- Houses the two live contacts of a removable 42 V, 20 A battery and keeps fingers off them.
- Datum: pack's outer wall, midway between the poles; distances outward from the wall.
- Poles at 8 mm either side. Blades 8 mm high and 1.5 mm thick come straight in, until their tips are 6 mm from the wall.
- Each spring contact is 8.2 wide, 10 high and 15 mm deep, stands against the wall, and must be free to shift a little.
- The wall has screw pilots for 2.9 mm screws at 17.3 mm either side.
- Facing it at 20 mm is a housing with a 3 mm foam seal, 29 × 14.6 mm, to be squeezed by a third.
- Free space: 21.3 mm to each side, 7.5 mm up, 8 mm down.
- Spray, 5 g shocks, 2,500 matings.
- 20,000 a year.

Contacts can run warm, so the block is moulded in flame-retardant, glass-filled nylon.

Squeezing the seal from 3 to 2 mm sets the length at 18 mm. Each chamber is 8.6 × 10.7 mm and 15.8 mm deep, which lets the contact float about 0.2 mm each way. The pack's wall closes the chambers from behind.

In front, 2.2 mm of material carries two slots of 2.4 × 9 mm. They give the blade 0.45 mm each side, and no finger enters them. A 0.7 mm chamfer leads the blades in.

A third hollow between the chambers keeps the walls at 1.7 mm instead of leaving a thick web. The core forms all three hollows.

The 3 mm flange is 41.4 mm wide to take the two screws, and clears the side limits by 0.6 mm.

The model, in OpenSCAD:

```openscad
// Socket block. z points from the pack's outer wall, at z = 0, toward the housing that faces it.

$fn = 96;

FINE_DRAFT = 0.6;
CLEAR = 3.2;
POLE_X = 8;
BLADE_T = 1.5;
BLADE_H = 8;
SOCKET_L = 18;
SOCKET_WALL = 1.7;
SOCKET_FLANGE = [41.4, 14.4, 3];
SOCKET_SCREW_X = 17.3;
CHAMBER = [8.6, 10.7, 15.8];  // the contacts float in their chambers

CORNER_R = 2;
SLOT = [BLADE_T + 0.9, BLADE_H + 1];
SLOT_CHAMFER = 0.7;
eps = 0.01;

// Rounded block that narrows upward by the draft
module drafted_block(x, y, h) {
    hull()
        for (sx = [-1, 1], sy = [-1, 1])
            translate([sx * (x / 2 - CORNER_R), sy * (y / 2 - CORNER_R), 0])
                cylinder(h = h, r1 = CORNER_R, r2 = CORNER_R - h * tan(FINE_DRAFT));
}

// Frustum between two rectangles, from z0 to z1
module rect_frustum(low, high, z0, z1) {
    translate([0, 0, z0])
        linear_extrude(height = z1 - z0, scale = [high[0] / low[0], high[1] / low[1]])
            square(low, center = true);
}

// Pocket open at z = 0 that narrows upward by the draft
module drafted_pocket(x, y, h) {
    low = 2 * eps * tan(FINE_DRAFT);
    high = 2 * h * tan(FINE_DRAFT);
    rect_frustum([x + low, y + low], [x - high, y - high], -eps, h);
}

module blade_slot() {
    translate([-SLOT[0] / 2, -SLOT[1] / 2, -eps])
        cube([SLOT[0], SLOT[1], SOCKET_L + 2 * eps]);
    grow = 2 * (SLOT_CHAMFER + eps);
    rect_frustum(SLOT, [SLOT[0] + grow, SLOT[1] + grow],
                 SOCKET_L - SLOT_CHAMFER, SOCKET_L + eps);
}

difference() {
    union() {
        drafted_block(SOCKET_FLANGE[0], SOCKET_FLANGE[1], SOCKET_FLANGE[2]);
        drafted_block(2 * POLE_X + CHAMBER[0] + 2 * SOCKET_WALL,
                      CHAMBER[1] + 2 * SOCKET_WALL, SOCKET_L);
    }

    drafted_pocket(2 * POLE_X - CHAMBER[0] - 2 * SOCKET_WALL, CHAMBER[1], CHAMBER[2]);

    for (x = [-POLE_X, POLE_X])
        translate([x, 0, 0]) {
            drafted_pocket(CHAMBER[0], CHAMBER[1], CHAMBER[2]);
            blade_slot();
        }

    for (x = [-SOCKET_SCREW_X, SOCKET_SCREW_X])
        translate([x, 0, -eps])
            cylinder(h = SOCKET_FLANGE[2] + 2 * eps, r = CLEAR / 2);
}
```
